Owners correct this thermometer by turning its dial with a small pinion. The part wanted links the two. Heights run forward from the dial's flat underside.

- It turns on a journal of Ø5.85 and carries the dial without play. The dial has two round hollows in its underside, 7.6 mm either side of the axis, Ø2.37 at the mouth and 1 mm deep.
- Pinion: 18 teeth, module 0.5, 20°, centre 19.5 mm from the axis, teeth from -1.4 to -0.3 mm.
- A wave washer, 20.3 × 28 mm, pushes it forward with 22 N. The washer stands on a floor at -2.6 mm and is 1.3 mm high as fitted.
- A fixed boss, Ø17.4, reaches -1.9 mm behind it.
- Dry, up to 170 °C, moved about once a year.
- 20,000 a year.

The centre distance fixes the wheel: 2 × 19.5 / 0.5 - 18 = 60 teeth. It is stamped from 0.5 mm brass C260, a sheet no thicker than the module, so the small teeth shear cleanly. The alloy is ductile enough to emboss.

Lying flat against the dial, the teeth would overlap the pinion by only 0.2 mm. An embossed crown, 0.8 mm high, therefore carries the dial, and the teeth lie from -1.3 to -0.8 mm, wholly within the pinion's face. The rear then meets the washer at its fitted height and clears the boss by 0.6 mm.

Two 45° cones, 1.3 mm high, enter the dial's hollows by 0.5 mm. There they are about as wide as the hollow's mouth, so they centre themselves under the washer's push and take up the play. The central hole is Ø6. Tooth roots at Ø28.75 leave the washer a full face.

CAD program (FreeCAD, mm):

```python
"""Toothed plate. z runs forward from its rear, which lies 1.3 mm behind the dial's flat underside."""

from math import acos, cos, pi, radians, sin, tan
import FreeCAD as App
import Part
from FreeCAD import Vector

DIAL_HOLE = 6
BUMP_X = 7.6
MODULE, PRESSURE_ANGLE, BACKLASH = 0.5, 20, 0.06  # backlash of each wheel
PLATE_TEETH, PLATE_T = 60, 0.5
CROWN_D, CROWN_H = 8, 0.8  # embossed seat of the dial; it sets the teeth within the pinion's face
PEG_D, PEG_H = 1.35, 1.3  # embossed cones, which seat without play in the dial's bumps


def gear(teeth, thickness):
    """An involute spur wheel with a tooth on +x."""
    pitch_r, angle = MODULE * teeth / 2, radians(PRESSURE_ANGLE)
    flank = []
    for r in (pitch_r + MODULE * k for k in (-1.3, -0.5, 0, 0.5, 1)):
        roll = acos(min(pitch_r * cos(angle) / r, 1))
        half = (pi * MODULE / 2 - BACKLASH) / (2 * pitch_r) + tan(angle) - angle - tan(roll) + roll
        flank.append((r * cos(half), r * sin(half)))
    points = [Vector(x, -y, 0) for x, y in flank] + [Vector(x, y, 0) for x, y in flank[::-1]]
    tooth = Part.Face(Part.makePolygon(points + points[:1])).extrude(Vector(0, 0, thickness))
    disc = Part.makeCylinder(pitch_r - 1.25 * MODULE, thickness)
    return disc.multiFuse(
        [tooth.rotated(Vector(0, 0, 0), Vector(0, 0, 1), 360 * i / teeth) for i in range(teeth)]
    ).removeSplitter()


plate = gear(PLATE_TEETH, PLATE_T)
for x, d, h in (0, CROWN_D, CROWN_H), (-BUMP_X, PEG_D, PEG_H), (BUMP_X, PEG_D, PEG_H):  # embosses
    cone = Part.makeCone(d / 2 + h, d / 2, h, Vector(x, 0, 0))
    plate = plate.fuse(cone.translated(Vector(0, 0, PLATE_T))).cut(cone)

result = plate.cut(Part.makeCylinder(DIAL_HOLE / 2, PLATE_T + CROWN_H)).removeSplitter()
Part.show(result)
```
